To smooth a solvent pump's flow, a vessel of thin silicone oil behind a membrane should give about 100 µl at 400 bar, where the oil shrinks by roughly 3.5 %, and pass the pressure to a sensor. Measured from the centre of the rear face, which lies on a 1 mm panel with a 22 mm hole and two M4 screws at 20 mm to either side, the sensor enters from behind with an M10 x 1 thread that reaches 7 mm in; on the front, a cap with a 25.92 mm spigot, 1.09 mm high, clamps the 25.8 x 0.5 mm membrane, held by six M6 screws on a 40 mm circle that reach 10 mm in. The oil is filled and bled through a port closed by an M4 x 6 screw on an 8 mm sealing ring, and the pump maker needs 1,500 a year.

Oil volume comes first: 100 µl at 3.5 % needs 2.9 ml. A room 20 mm wide and 9.5 mm deep holds 2.98 ml, and the space in front of the sensor adds a little, for about 110 µl of give.

The body is turned from 316 steel, 56 mm across and 20 mm thick, then drilled and tapped. Between oil room and screw holes 7 mm of wall remain; the hoop stress there is 40 x (17² + 10²) / (17² - 10²) = 82 MPa; the bleed hole may triple it locally, so a proof test must follow. If pressure reached the full 26 mm recess, the screws would share 21 kN, or 176 MPa each.

That recess is 1.5 mm deep. With the cap's spigot in it, 0.41 mm is left for the 0.5 mm membrane. Cap and body meet metal to metal, so the squeeze does not depend on torque.

The bleed port enters from the side, midway between two cap screws. A flat 8.5 mm spot-face gives its ring a seat.

The model, in build123d:

```python
"""Damper body. Its room is full of thin silicone oil, which backs the membrane, gives as a spring and passes the pressure to the sensor."""

from math import cos, radians, sin
from build123d import *

PITCH = {2: 0.4, 2.5: 0.45, 2.85: 0.635, 3: 0.5, 4: 0.7, 4.83: 0.794, 5: 0.8, 6: 1, 6.35: 0.907, 8: 1, 10: 1}
DAMPER_D = 56
DAMPER_L = 20
DAMPER_ROOM = 20
DAMPER_BOLTS = 20
MEMBRANE_D = 26
MEMBRANE_Z = 18.5
DAMPER_FEET, BLEED_AT = [(0, -20), (0, 20)], (0, 26, 13.5)
ADD, CUT = Mode.ADD, Mode.SUBTRACT


def at_y(y):
    return Plane.XZ.offset(-y)


def at_z(z):
    return Plane.XY.offset(z)


def polar(r, angle):
    return r * cos(radians(angle)), r * sin(radians(angle))


def circle_of(r, count, start=0):
    return [polar(r, start + 360 * k / count) for k in range(count)]


def drawn(sketch, plane, depth, taper=0, mode=ADD, cove=0):
    """Extrudes a sketch; its walls lean inward by taper, and cove rounds all corners beyond the sketch."""
    way = plane.z_dir * sum(plane.z_dir) * (1 if depth > 0 else -1)
    solids = extrude(sketch.sketch, abs(depth), dir=way, clean=False, mode=Mode.PRIVATE).solids()
    if taper:
        solids = [solid.draft(solid.faces().sort_by(Axis(plane.origin, way))[1:-1], Plane(origin=plane.origin, z_dir=way), taper) for solid in solids]
    if cove:
        solids = [solid.fillet(cove, solid.edges() - solid.edges().group_by(Axis(plane.origin, way))[0]) for solid in solids]
    return add(solids, mode=mode)


def boss(plane, d, depth, at=((0, 0),), taper=0, mode=ADD):
    with BuildSketch(plane) as sketch:
        with Locations(*at):
            Circle(d / 2)
    drawn(sketch, plane, depth, taper, mode)


def holes(*sizes, **more):
    boss(*sizes, mode=CUT, **more)


def core(d):
    return round((d - PITCH[d]) * 20) / 20


def tapped(plane, d, depth, at=((0, 0),)):
    """Blind threads, drilled two pitches deeper."""
    holes(plane, d, depth, at)
    holes(plane, core(d), depth + (2 if depth > 0 else -2) * PITCH[d], at)


def turned(*profile, place=Location(), mode=ADD):
    """Revolves (diameter, z) points about z."""
    with BuildSketch(Plane.XZ) as sketch:
        Polygon(*[(d / 2, z) for d, z in profile], align=None)
    add(place * revolve(sketch.sketch, Axis.Z, mode=Mode.PRIVATE), mode=mode)


def disc(d, length):
    turned((0, 0), (d - 1, 0), (d, 0.5), (d, length - 0.5), (d - 1, length), (0, length))


with BuildPart() as body:
    disc(DAMPER_D, DAMPER_L)
    holes(at_z(MEMBRANE_Z), MEMBRANE_D, DAMPER_L)
    holes(at_z(MEMBRANE_Z), DAMPER_ROOM, -9.5)
    holes(at_y(BLEED_AT[1]), 8.5, 3, [BLEED_AT[::2]])  # filled and bled here
    tapped(at_y(BLEED_AT[1]), 4, -6.5, [BLEED_AT[::2]])
    holes(at_y(0), 2, BLEED_AT[1], [BLEED_AT[::2]])
    holes(at_z(0), 10, DAMPER_L)  # M10 x 1 for the pressure sensor
    tapped(at_z(DAMPER_L), 6, -12, circle_of(DAMPER_BOLTS, 6))
    tapped(at_z(0), 4, 7, DAMPER_FEET)

result = body.part
```
